Design the fastening layer under the wrist strap of an assistive glove. The wearer closes it with the other hand, which may be weak too.

- The strap is 1 mm thick, about 22 mm wide and 69 mm long, with a slanted end at its root. This layer is sewn to its underside.
- The root end is also sewn to the cuff's palm side. The other end is free, and the last 3 mm of the strap there must stay bare for a pull tag.
- It closes on a cuff of napped loop fabric, over about 48 mm of its length.
- Strap tension when drawn tight: 50 N.
- It may stand out beyond the strap by 12 mm on the elbow side and 5 mm on the hand side.
- One per glove, 300 a year.

The cuff already has a loop surface, so the strap needs only hooks. A 1.5 mm hook sheet, laser-cut to shape, provides them over nearly the whole underside and lets the wearer close the strap at any tightness.

The sheet is wider than the strap, about 32 mm along most of its length. Over 48 mm of cuff that engages some 1,500 mm², so 50 N gives 0.03 N/mm² in shear. The extra width lies mostly on the elbow side, with 1 to 4 mm on the hand side. At the free end the sheet stops 3 mm short, which leaves the tag's seam flat. At the root it follows the strap's slanted end. The corners are rounded by 2 to 4 mm so that they don't lift.

CAD program (CadQuery, mm):

```python
"""Hook tape."""

import math
import cadquery as cq

CUFF_CLOTH = 1.5
HOOK_TAPE = 1.5
WRIST_FLAT, WRIST_BACK_R, WRIST_SIDE_R, WRIST_SWEEP, WRIST_LAND, WRIST_FLARE = 9, 36, 20, 22, 2, 5.5
HOOK_PATTERN = [(-2, -2, 3), (-6.5, -22, 30), (-5, -42, 40), (-9.5, -63, 2), (11, -69, 2), (27, -46, 20), (27, -2, 4)]


def steps(start, end, count):
    return [start + (end - start) * i / count for i in range(count + 1)]


def sin(angle):
    return math.sin(math.radians(angle))


def cos(angle):
    return math.cos(math.radians(angle))


def rolled(rolls, thick, run, high):
    """Across and up from a wing's line, after run of flat pattern, high above the inner face."""
    across = up = turned = 0
    for radius, angle, flat in rolls:
        part = min(angle, math.degrees(run / (radius + thick / 2)))
        across += radius * (sin(turned + part) - sin(turned))
        up += radius * (cos(turned + part) - cos(turned))
        turned, run = turned + part, max(0, run - math.radians(part) * (radius + thick / 2))
        part = min(run, flat)
        across, up, run = across + part * cos(turned), up - part * sin(turned), run - part
    return across + run * cos(turned) + high * sin(turned), up - run * sin(turned) + high * cos(turned)


def wing_plane(wing):
    start, skew, _ = wing
    return cq.Plane((0, start, 0), (sin(skew), -cos(skew), 0), (-cos(skew), -sin(skew), 0))


def on_panel(wing, thick, u, v, high=0):
    """Where the point u, v of a flat pattern lies on the rolled panel."""
    plane = wing_plane(wing)
    flat = plane.toLocalCoords(cq.Vector(u, v, 0))
    if flat.x > 0:
        return plane.toWorldCoords((*rolled(wing[2], thick, flat.x, high), flat.z))
    return cq.Vector(u, v, high)


def corner_arcs(corners):
    """Start, middle and end of the arc at each corner (u, v, radius)."""
    ends = []
    for before, (u, v, radius), after in zip(corners[-1:] + corners[:-1], corners, corners[1:] + corners[:1]):
        corner = cq.Vector(u, v)
        a = (cq.Vector(before[0], before[1]) - corner).normalized()
        b = (cq.Vector(after[0], after[1]) - corner).normalized()
        half = math.degrees(a.getAngle(b)) / 2
        back = radius * cos(half) / sin(half)
        ends.append((corner + a * back, corner + (a + b).normalized() * (radius * (1 / sin(half) - 1)), corner + b * back))
    return ends


def pattern(corners):
    """A flat outline with rounded corners."""
    ends, edges = corner_arcs(corners), []
    for arc, following in zip(ends, ends[1:] + ends[:1]):
        edges += [cq.Edge.makeThreePointArc(*arc), cq.Edge.makeLine(arc[2], following[0])]
    return cq.Face.makeFromWires(cq.Wire.assembleEdges(edges))


def rolled_band(wing, thick, reach):
    """Cloth rolled over the wing, reach to each side of the middle."""
    start, _, rolls = wing
    plane = wing_plane(wing)

    def at(run, high):
        return rolled(rolls, thick, run, high)

    run, spans = 0, []
    for radius, angle, flat in rolls:
        arc = math.radians(angle) * (radius + thick / 2)
        spans.append((run, run + arc / 2, run + arc, run + arc + flat))
        run += arc + flat

    leaf = cq.Workplane(plane).workplane(offset=-reach).moveTo(0, 0)
    for _, middle, end, land in spans:
        leaf = leaf.threePointArc(at(middle, 0), at(end, 0)).lineTo(*at(land, 0))
    leaf = leaf.lineTo(*at(run, thick))
    for begin, middle, end, _ in reversed(spans):
        leaf = leaf.lineTo(*at(end, thick)).threePointArc(at(middle, thick), at(begin, thick))
    leaf = leaf.close().extrude(2 * reach)

    line = [plane.toWorldCoords((0, 0, end)).toTuple()[:2] for end in (-reach, reach)]
    flat_part = cq.Workplane("XY").polyline(line + [(-reach, -start), (reach, -start)]).close().extrude(thick)
    return flat_part.union(leaf)


def panel(wing, thick, corners, reach=44):
    """A flat pattern, rolled."""
    blank = rolled_band(wing, thick, reach)
    flat, knife = pattern(corners), []
    for edge in flat.Edges():
        spots = [edge.positionAt(t) for t in steps(0, 1, max(5, round(edge.Length() / 1.5)))]
        rails = [
            cq.Edge.makeSpline(
                [on_panel(wing, thick, p.x, p.y, high) for p in spots],
                parameters=[float(i) for i in range(len(spots))],
            )
            for high in (-0.5, thick + 0.5)
        ]
        knife.append(cq.Face.makeRuledSurface(*rails))
    center = flat.Center()
    seed = on_panel(wing, thick, center.x, center.y, thick / 2)
    parts = blank.val().split(cq.Shell.makeShell(knife))
    return next(s for s in parts.Solids() if s.isInside(seed))


def wrist_wing(lift=0, flare=WRIST_FLARE):
    """The oval of the wrist, lift outside the skin, from the middle of its back round one side."""
    back, flank = WRIST_BACK_R + lift, WRIST_SIDE_R + lift
    rolls = ((back, WRIST_SWEEP, WRIST_LAND), (flank, 180 - 2 * WRIST_SWEEP, WRIST_LAND))
    return -WRIST_FLAT / 2, -flare, rolls


tape = panel(wrist_wing(CUFF_CLOTH), HOOK_TAPE, HOOK_PATTERN)

result = cq.Workplane(obj=tape)
```
